Four 9 mm arm tubes of a small quadcopter lie in half-round seats and must be held down by one part, which also carries the flight board. From the craft's centre, in the plane of the tube axes, the tubes run at 36° to the cross axis from points 24.2 mm ahead and behind, and are seated from 15 to 23 mm out. Bosses for 1.7 mm screws stand at (±17.9, ±28.5), tops at z 0.3, and at (±12.9, ±42.2), tops at z 0.1. The flight board needs four 1.7 mm screws on a 20 mm square, with the seats of its soft mounts at z 5.45. A cover closes in beside the two rear outer bosses, leaving about 2 mm from the screw's axis. An aerial wire ends on the centre line, 49 mm ahead. Each motor lifts its tube with 1.5 N, 109 mm out. Yearly need: 50,000.

Each tube levers on its inner seat: 1.5 N x 94 mm over about 4 mm asks some 35 N of hold-down. One moulding in PA6-GF30 does all four and ties them together.

Over each tube stands an arch with a 1.2 mm wall, bored 8.92 mm, so it touches before the plate is fully down. The plate lies on the bosses at z 0.3. Over the lower ones a 0.2 mm slit remains, and their screws pull the arch across it onto the tube. Under the heads of the eight hold-down screws the 1.2 mm plate thickens to 2 mm, and each of these ears runs on into its arch. The two rear outer ears are cut flat 1.8 mm from the screw to clear the cover.

Between the arches the plate is only an open frame of bars, stiffened by ribs 1 mm wide and 2 mm high. Four posts on the cross bars carry the flight board, and a front bar lies under the aerial's end. That bar is plain, with neither hole nor clip, so the wire must be fixed to it with a drop of hot glue at assembly.

CAD program (build123d, mm):

```python
"""Clamp plate."""

import math
from build123d import *

MOTOR_SQUARE = 177
ARM_ANGLE = 36
ARM_RUN = MOTOR_SQUARE / 2 / math.cos(math.radians(ARM_ANGLE))
ARM_CROSSING = MOTOR_SQUARE / 2 * (1 - math.tan(math.radians(ARM_ANGLE)))
CORNERS = {"front left": (1, -1), "front right": (-1, -1), "rear right": (-1, 1), "rear left": (1, 1)}
WALL = 1.2
DRAFT = 1
SCREW_PILOT = 1.35
SCREW_CLEAR = 1.9
BOSS_D = 4
ARM_D = 9
ARM_LENGTH, ARM_END = 85, 11
ARM_START = ARM_RUN - ARM_END - ARM_LENGTH
ARM_GRIP = 0.08  # by so much saddles and arches are tighter than the tube
WAIST_X, FAIRING_Y, TAIL_Y = 18.5, 22, 56
TAIL_PLAN = [(27.5, 37.5), (25.5, 61), (19, 63), (15, TAIL_Y)]
SADDLES_AT = (15.5, 22.5)
HOLDER_BOSS, CLAMP_BOSS = (17.9, 28.5), (12.9, 42.2)
CLAMP_Z, CLAMP_EAR = 0.3, 2  # the plate seats on the four outer bosses
EAR_FLAT = 1.8  # from the screw of a rear outer ear to the flat that clears the cover
CLAMP_TOP, EAR_TOP = CLAMP_Z + WALL, CLAMP_Z + CLAMP_EAR
RAIL_X, RAIL_WIDTH, LINK_Y, BAR_WIDTH, RIB_H = 16, 1.6, 49, 4, 2
RIB = 1
FLIGHT_HOLES = 20
FLIGHT_Z = 6.5
DAMPER_FLANGE = 1.2
DAMPER_SQUEEZE = 0.15
DAMPER_SEAT = DAMPER_FLANGE - DAMPER_SQUEEZE
SIGNS = list(CORNERS.values())


def slope(angle):
    return math.tan(math.radians(angle))


def four(x, y):
    return [(sx * x, sy * y) for sx, sy in SIGNS]


def tapered(sketch, z0, z1, angle=DRAFT, full_at=None):
    """The sketch carried from z0 to z1, narrowing that way by the draft; it has its drawn size at z0, or at full_at."""
    way = math.copysign(1, z1 - z0)
    with BuildPart() as part:
        extrude(sketch.moved(Location((0, 0, z0))), abs(z1 - z0), dir=(0, 0, way))
        sides = [f for f in part.faces() if abs(f.normal_at().Z) < 0.5]
        draft(sides, Plane((0, 0, z0 if full_at is None else full_at), z_dir=(0, 0, way)), angle)
    return part.part


def post(d, z0, z1, angle=DRAFT):
    """A drafted boss or core pin from its root at z0 to its tip at z1, where it is d across."""
    way = math.copysign(1, z1 - z0)
    return Solid.make_cone(d / 2 + abs(z1 - z0) * slope(angle), d / 2, abs(z1 - z0), Plane((0, 0, z0), z_dir=(0, 0, way)))


def rib(length, width, z0, z1, at=(0, 0)):
    with BuildSketch() as outline:
        with Locations(at):
            Rectangle(length, width)
    return tapered(outline.sketch, z0, z1, DRAFT, z1)


def rod(d, start, end):
    run = Vector(end) - Vector(start)
    return Solid.make_cylinder(d / 2, run.length, Plane(start, z_dir=run))


def arm_root(sx, sy):
    """Where an arm's axis meets the centre line, with +x along the arm."""
    return Location((0, sy * ARM_CROSSING, 0), (0, 0, math.degrees(math.atan2(sy * slope(ARM_ANGLE), sx))))


ARM_ROOTS = [arm_root(sx, sy) for sx, sy in SIGNS]


def clamp_outline():
    centre = (SADDLES_AT[0] + SADDLES_AT[1]) / 2
    with BuildSketch() as outline:
        with Locations(*(root * Location((centre, 0)) for root in ARM_ROOTS)):
            RectangleRounded(SADDLES_AT[1] - SADDLES_AT[0] + 2, ARM_D + 2 * WALL + 1, 0.4)
        with Locations(*four(*HOLDER_BOSS), *four(*CLAMP_BOSS)):
            Circle(BOSS_D / 2 + 0.4)
        with Locations((RAIL_X, 0), (-RAIL_X, 0)):
            Rectangle(RAIL_WIDTH, 2 * HOLDER_BOSS[1])
        with Locations((0, FLIGHT_HOLES / 2), (0, -FLIGHT_HOLES / 2)):
            Rectangle(2 * RAIL_X, BAR_WIDTH + 1)
        for side in (1, -1):
            end = (side * (CLAMP_BOSS[0] - 5), -LINK_Y)
            SlotCenterPoint(((end[0] + side * CLAMP_BOSS[0]) / 2, -(LINK_Y + CLAMP_BOSS[1]) / 2), end, BAR_WIDTH - 0.4)
        with Locations((0, -LINK_Y)):
            Rectangle(2 * (CLAMP_BOSS[0] - 5), BAR_WIDTH)
    return outline.sketch


def clamp_bores(length=40):
    return [rod(ARM_D - ARM_GRIP, (ARM_START - 1, 0, 0), (length, 0, 0)).moved(root) for root in ARM_ROOTS]


def clamp_ear(boss):
    """The thick pad under a screw's head, which runs on into the arch over the rear left arm."""
    along, across, _ = Plane(arm_root(1, 1)).to_local_coords(Vector(boss))
    with BuildSketch() as outline:
        SlotCenterPoint((along, across - math.copysign(1.5, across)), (along, across), BOSS_D + 0.4)
    return tapered(outline.sketch, CLAMP_TOP, EAR_TOP).moved(arm_root(1, 1))


def ear_flats():
    """What is taken off the two rear outer ears, along the cover's sides."""
    lean = math.degrees(math.atan2(TAIL_PLAN[0][0] - WAIST_X, TAIL_PLAN[0][1] - FAIRING_Y))
    flat = rib(WALL, BOSS_D, EAR_TOP + 1, CLAMP_Z, (EAR_FLAT + WALL / 2, 0)).moved(Location(HOLDER_BOSS, -lean))
    return [flat, flat.mirror(Plane.YZ)]


centre, half = (SADDLES_AT[0] + SADDLES_AT[1]) / 2, (SADDLES_AT[1] - SADDLES_AT[0]) / 2 + 0.8
with BuildPart() as hump:
    add(rod(ARM_D + 2 * WALL, (centre - half - 1, 0, 0), (centre + half + 1, 0, 0)))
    add(rib(2 * half - 0.3, 20, CLAMP_Z, ARM_D, (centre, 0)), mode=Mode.INTERSECT)
with BuildPart() as ears:
    add([clamp_ear(HOLDER_BOSS), clamp_ear(CLAMP_BOSS)])
    mirror(about=Plane.YZ)
    mirror(about=Plane.XZ)
with BuildPart() as plate:
    extrude(clamp_outline().moved(Location((0, 0, CLAMP_Z))), WALL, dir=(0, 0, 1))
    with Locations(*ARM_ROOTS):
        add(hump.part)
    add(ears.part)
    add([*clamp_bores(), *ear_flats()], mode=Mode.SUBTRACT)
    with Locations((RAIL_X, 0), (-RAIL_X, 0)):
        add(rib(RIB, 2 * HOLDER_BOSS[1] - BOSS_D - 1, CLAMP_TOP, CLAMP_TOP + RIB_H))
    with Locations((0, FLIGHT_HOLES / 2), (0, -FLIGHT_HOLES / 2)):
        add(rib(2 * RAIL_X, RIB, CLAMP_TOP, CLAMP_TOP + RIB_H))
    with GridLocations(FLIGHT_HOLES, FLIGHT_HOLES, 2, 2):
        add(post(BOSS_D, CLAMP_TOP, FLIGHT_Z - DAMPER_SEAT))
        add(rod(SCREW_PILOT, (0, 0, 0), (0, 0, FLIGHT_Z)), mode=Mode.SUBTRACT)
    with Locations(*four(*HOLDER_BOSS), *four(*CLAMP_BOSS)):
        add(rod(SCREW_CLEAR, (0, 0, 0), (0, 0, EAR_TOP)), mode=Mode.SUBTRACT)

result = plate.part
```
